Throttle stem for an air drill. The trigger pushes it back 4 mm to open; supply pressure of up to 7 bar and a spring close it.

It slides in a valve body. From that body's rear face, going forward: a 45° cone from 8 mm down to 5.2 mm at 1.4 mm depth, a 5.2 mm throat to 12 mm, and a 4 mm guide bore from 12.4 to 28 mm. Air leaves the throat by a 4.3 mm side port centred at 9 mm. The trigger's 4 mm socket reaches from 39 to 48.5 mm, with an M3 set screw at 45.5. Behind the rear face is a pressure chamber, 8 mm deep and about 12 mm across.

A 3.5 × 1.5 mm O-ring seals on the cone. Flow should grow gently with the trigger, and fully open the passage should match a 4 mm bore or better. 6,000 a year.

Air must pass between stem and throat, so the neck is thin: 2.5 mm in 5.2 leaves 16 mm², the area of a 4.6 mm bore. A taper 3 mm long swells from the neck to a 5.1 mm lip. As it moves out of the throat the opening grows bit by bit, and after 4 mm it is clear.

The lip also forms one side of the O-ring's groove. The 9 mm head forms the other, and it is wider than the cone's 8 mm mouth, so it lands on the valve's face and sets the closed position. The shank is ground to 3.96 mm for the guide bore. Near its front end a groove 3.1 mm wide takes the set screw, so the trigger can't pull off.

Turned from 9 mm bar, four fifths of the metal would be chips. I head it from cold-heading steel C10C, then turn and grind it, and plate it thinly with brass against damp air.

The part in FreeCAD (millimetres):

```python
"""Valve stem, as it lies when shut. z runs to the back; the valve body's rear face is at z = 60.5 (VALVE_END_X)."""

import FreeCAD as App
import Part
from FreeCAD import Vector

SLIP = 0.04  # play of a sliding or locating fit, off the shaft
VALVE_END_X = 60.5
THROAT_D = 5.2
STEM_GLAND = 1.6
STEM_D, STEM_X, STEM_HEAD, STEM_SEAL_D, TRIGGER_SCREW_X, STEM_GROOVE_D = 4, 12, 9, 3.6, 15, 3.2
NECK_D, NECK_X, METER_L = 2.5, 45, 3  # a taper from the neck to the lip meters the air over the whole stroke
CHAMFER = 0.4


def groove(outer, root, z, width):
    return [(outer, z - width / 2), (root, z - width / 2), (root, z + width / 2), (outer, z + width / 2)]


STEM_RING_X, SHANK_D, LIP_D = VALVE_END_X - STEM_GLAND / 2, STEM_D - SLIP, THROAT_D - 0.1  # the lip reaches past the O-ring's middle and keeps it
LIP_X = VALVE_END_X - STEM_GLAND - 0.6
NECK = [(SHANK_D, NECK_X - 0.6), (NECK_D, NECK_X), (NECK_D, LIP_X - METER_L), (LIP_D, LIP_X)]
STEM = [(0, STEM_X), (SHANK_D - 2 * CHAMFER, STEM_X), (SHANK_D, STEM_X + CHAMFER),
        *groove(SHANK_D, STEM_GROOVE_D, TRIGGER_SCREW_X, 3.1), *NECK,
        *groove(LIP_D, STEM_SEAL_D, STEM_RING_X, STEM_GLAND)[:3], (STEM_HEAD, VALVE_END_X),
        (STEM_HEAD, VALVE_END_X + 2 - CHAMFER), (STEM_HEAD - 2 * CHAMFER, VALVE_END_X + 2),
        (0, VALVE_END_X + 2)]

points = [Vector(d / 2, 0, z) for d, z in STEM]
profile = Part.Face(Part.makePolygon(points + points[:1]))
stem = profile.revolve(Vector(0, 0, 0), Vector(0, 0, 1), 360)

result = stem
Part.show(result)
```
